The moving end of a plastic cable chain needs a seat on a steel bracket.

All positions are from the chain's last pivot, along the chain, and from the middle of its width:
- Chain end: 160 mm wide, with a flat floor 6 mm thick from 40 to 90 mm. Two holes for M6 screws at 68 mm, 50 mm either side of the middle.
- Bracket: a 38.1 mm square tube lies behind the seat, along the middle, from 33 mm onwards.
- The screws go in from the chain's side; nobody can reach a nut behind.
- The chain pulls with 100 N in any direction and reverses with every carriage move.
- 40 a year, in coolant mist.

With no access for nuts, the seat needs threads of its own. A laser-cut S235 plate 4.76 mm thick gives an M6 nearly five turns, ample for 100 N. An M6 x 12 passes the 6 mm floor and comes out a little over 1 mm behind.

The plate is 156 mm wide, just inside the chain, and 76 mm long, from 14 to 90 mm. It backs the floor over its whole length and ends level with it. The threads sit 16 mm past the plate's middle to meet the chain's holes.

Behind it, the tube covers 57 mm of the length, and a weld runs down each side. The screw tips pass 28 mm clear of the tube. Corners are rounded to 12 mm, since cables and hands pass here.

The model, in CadQuery:

```python
"""Chain plate. The origin is the plate's middle, 52 mm from the chain's last pivot; x runs along the chain, away from that pivot, and z from the chain's floor toward the tube."""

import cadquery as cq

THIN = 4.76
CHAIN_END_L, CHAIN_BOLTS = 90, [(68, s * 50) for s in (-1, 1)]
CHAIN_PLATE_L, CHAIN_PLATE_W = 76, 156

CHAIN_PLATE_HOLES = [(y - CHAIN_END_L + CHAIN_PLATE_L / 2, z) for y, z in CHAIN_BOLTS]
w = CHAIN_PLATE_L
h = CHAIN_PLATE_W
t = THIN
r = 12
points = CHAIN_PLATE_HOLES
d = 6

result = (
    cq.Workplane("XY")
    .rect(w, h)
    .extrude(t)
    .edges("|Z")
    .fillet(r)
    .faces(">Z")
    .workplane(origin=(0, 0, t))
    .pushPoints(points)
    .hole(d)
)
```
